A pool robot's upright pump motor sits in a sealed can. This part closes the can's top, carries the motor, and lets its 8 mm shaft out to the propeller.

From the motor's flange face, upward:
- Motor below 0: 22 mm pilot, 3 mm high; four M3 screws on a 35 mm radius, which reach up 6 mm.
- A 608 bearing (22 x 7) from 29 to 36, with a loose 21.8 mm sleeve between it and the pilot. Above it goes an 8 x 19 x 7 lip seal.
- Can: 82 mm bore up to 8, 84.6 mm from 11.6 to its end at 21, 89 mm outside. Three 4.5 mm holes at 16, at 60, 180 and 300 degrees.
- The propeller's duct stands at 29, its lip 100.4 mm in bore. M3 screws at 0, 120 and 240 degrees, radius 46.5 mm.
- The propeller starts at 55. A tube of 105.6 mm bore surrounds all.

Loads: 0.5 bar of chlorinated water, 33 N of thrust, 0.7 N m. Yearly: 200.

Bearing, seal and O-ring must share one axis, so the head is turned from acetal bar, which needs no coating in pool water.

The spigot is 81.6 mm across, with a groove of 77.3 mm for a 76 x 3 O-ring. In the 82 mm can this squeezes the ring by 22%. The three M4 holes for the can's screws lie outside the ring and are blind, so water that seeps in there stops.

The bearing goes in from the motor's side, into a seat of 21.91 mm, against a shoulder. Acetal creeps and a press fit relaxes, but sleeve and shoulder then still hold the bearing. The lip seal is pressed in from outside on to its own shoulder, so the water pushes it home.

The collar is 100 mm across and 8 mm thick, and centres the duct's lip. It overhangs the 89 mm can, so the duct's three threads, tapped right through, come out in the water and not in the dry space. A 32 mm nose round the seal ends at 46, 9 mm below the propeller.

The part in OpenSCAD (millimetres):

```openscad
// Pump head.

$fn = 96;
eps = 0.01;

// [thread size, value]
PITCH = [[3, 0.5], [4, 0.7], [5, 0.8], [6, 1.0]];
TAP_DRILL = [[3, 2.5], [4, 3.3], [5, 4.2], [6, 5.0]];

// the O-ring passes the screw holes untouched, in the wide mouth
CASE_D = 89;
CASE_SEAT = 82;
CASE_SEAT_Z = 8;
CASE_RELIEF = 84.6;
CASE_RELIEF_Z = 11.6;
HEAD_SPIGOT = 21;

// groove for a 76 x 3 O-ring
GROOVE_Z = 3;
GROOVE_W = 4;
GROOVE_D = 77.3;
LOCK_Z = 16;
LOCK_ANGLES = [60, 180, 300];

MOTOR_SCREW_R = 35;
SEAL_L = 7;
SEAL_LEAD = 1;
PUMP_COLLAR_D = 100;
PUMP_COLLAR = 8;
PUMP_HEAD_L = 46;
PUMP_NOSE_D = 32;
PUMP_BEARING_Z = 29;
DUCT_SCREW_R = 46.5;

SPIGOT_D = CASE_SEAT - 0.4;
PILOT_SPIGOT_D = CASE_RELIEF - 0.3;
BEARING_PRESS = 0.09;
LOCK_DEPTH = 11.5;
MOTOR_THREAD = 7.5;

function reversed(points) = [for (i = [len(points) - 1 : -1 : 0]) points[i]];

// The outside of a casing's head, without its O-ring groove.
function head_profile(collar_d, collar, nose_d, length) =
    let (r = SPIGOT_D / 2, pilot = PILOT_SPIGOT_D / 2, top = HEAD_SPIGOT + collar)
    [
        [r - 0.6, 0],
        [r, 1.5],
        [r, CASE_SEAT_Z + 0.5],
        [pilot, CASE_RELIEF_Z + 0.5],
        [pilot, HEAD_SPIGOT],
        [collar_d / 2, HEAD_SPIGOT],
        [collar_d / 2, top - 0.5],
        [collar_d / 2 - 0.5, top],
        [nose_d / 2, top],
        [nose_d / 2, length - 1],
        [nose_d / 2 - 1, length]
    ];

// Full size for the motor's pilot and the sleeve, tight for the bearings.
// The seal goes in last, from outside, and the water presses it on its shoulder.
function head_bore(bearing_d, bearing_start, bearing_end, way_d, seal_d, length) =
    let (r = bearing_d / 2, seat = (bearing_d - BEARING_PRESS) / 2, lead = length - SEAL_LEAD)
    [
        [r + 0.5, 0],
        [r, 0.5],
        [r, bearing_start - 1],
        [seat, bearing_start],
        [seat, bearing_end],
        [way_d / 2, bearing_end],
        [way_d / 2, lead - SEAL_L],
        [seal_d / 2, lead - SEAL_L],
        [seal_d / 2, lead],
        [seal_d / 2 + 0.4, length]
    ];

// A hole that starts at the origin and runs along +z.
module bore(d, depth) {
    translate([0, 0, -eps])
        cylinder(d = d, h = depth + eps);
}

// A blind metric thread, with its core hole drilled three pitches further.
module tapped(size, depth) {
    bore(size, depth);
    bore(lookup(size, TAP_DRILL), depth + 3 * lookup(size, PITCH));
}

module casing_head(outside, inside) {
    difference() {
        rotate_extrude($fn = 288)
            difference() {
                polygon(concat(outside, reversed(inside)));
                translate([GROOVE_D / 2, GROOVE_Z])
                    square([(CASE_D - GROOVE_D) / 2, GROOVE_W]);
            }

        for (k = [0 : 3])
            rotate([0, 0, 15 + 90 * k])
                translate([MOTOR_SCREW_R, 0, 0])
                    tapped(3, MOTOR_THREAD);

        for (angle = LOCK_ANGLES)
            rotate([0, 0, angle])
                translate([PILOT_SPIGOT_D / 2, 0, LOCK_Z])
                    rotate([0, -90, 0])
                        tapped(4, LOCK_DEPTH);
    }
}

difference() {
    casing_head(
        head_profile(PUMP_COLLAR_D, PUMP_COLLAR, PUMP_NOSE_D, PUMP_HEAD_L),
        head_bore(22, PUMP_BEARING_Z, PUMP_BEARING_Z + 7, 16, 19, PUMP_HEAD_L)
    );

    // duct screws
    for (angle = LOCK_ANGLES)
        rotate([0, 0, angle + 60])
            translate([DUCT_SCREW_R, 0, HEAD_SPIGOT])
                bore(3, PUMP_COLLAR + eps);
}
```
